- Job: in a drone's battery, keep six pouch cells off the circuit board and its screws.
- Datum: centre of the cell stack's front face, x across, z up, y toward the board.
- Cells: stack 51.6 wide and 54 high, 582 g in all.
- Each cell has two tabs, at x ±4.3, ±12.9 and ±21.5, z ±11. Each tab needs a way 14 high and 2 wide.
- Board: its near face is at y 4.3. Two screw ends reach back to y 2.35.
- Case: 56.6 wide and 56.0 high inside. Six ribs, 1.1 wide, end at y 2; they reach in from top and bottom to z ±25.5.
- Power button's lead: 0.8 thick, runs forward past the stack's upper corner on one side, at x 27.2 and z 25.9.
- Fixing: glued to the front of the stack.
- Load: the stack's weight with the battery nose down, 5.7 N, and knocks.
- Flame-retardant and insulating; -20 to 50 °C.
- 3,000 a year.

The guard has to carry the cells on six ribs and still let twelve tabs through. A flat plate does both, so I rout it from flame-retardant polycarbonate sheet, with a 1.5 mm cutter for the slots. It needs no mould. A steel-rule die is for thinner sheet, and slugs only 2 mm wide would jam in it.

At 2 mm thick it fills the space between the cells and the ribs. The screw ends then stop 0.35 mm short of it. The outline is 53 x 55 mm with 2 mm corners. It covers the whole stack, clears the case and overlaps each rib by 2 mm. The button's lead passes 0.3 mm from its edge, and the glue keeps the plate from sliding onto it. Nose down, the ribs share 5.7 N over 6 × 1.1 × 2 = 13 mm², or 0.4 MPa. Knocks remain to be tested.

The twelve slots are 14 x 2 mm with round ends. They leave webs of 6.6 mm between neighbouring cells and 8 mm between the upper and lower rows, so the plate stays in one stiff piece.

CAD program (FreeCAD, mm):

```python
"""Cell guard. Stops the cells short of the board and its screws; their tabs pass through it.

Drawn lying flat on the cells' face: y here is the brief's z (up), and z here is the brief's y (toward the board).
"""

import FreeCAD as App
import Part
from FreeCAD import Vector

SIDES = (1, -1)
CELL = (8.6, 90, 54)
CELLS = 6
CELL_X, TAB_Z = [(k - (CELLS - 1) / 2) * CELL[0] for k in range(CELLS)], 11
CELL_GUARD = (53, 55, 2)
TAB_SLOT = (2, 14)


def tab_slots():
    return [(x, s * TAB_Z) for x in CELL_X for s in SIDES]


def slot(x, y):
    r = TAB_SLOT[0] / 2
    h = TAB_SLOT[1] / 2
    a = Vector(x + r, y - h + r, 0)
    b = Vector(x + r, y + h - r, 0)
    c = Vector(x - r, y + h - r, 0)
    d = Vector(x - r, y - h + r, 0)
    wire = Part.Wire([
        Part.LineSegment(a, b).toShape(),
        Part.Arc(b, Vector(x, y + h, 0), c).toShape(),
        Part.LineSegment(c, d).toShape(),
        Part.Arc(d, Vector(x, y - h, 0), a).toShape(),
    ])
    return Part.Face(wire).extrude(Vector(0, 0, CELL_GUARD[2]))


guard = Part.makeBox(*CELL_GUARD, Vector(-CELL_GUARD[0] / 2, -CELL_GUARD[1] / 2, 0))
guard = guard.makeFillet(2, [e for e in guard.Edges if e.BoundBox.ZLength > CELL_GUARD[2] / 2])
guard = guard.cut([slot(x, y) for x, y in tab_slots()])

result = guard
Part.show(result)
```
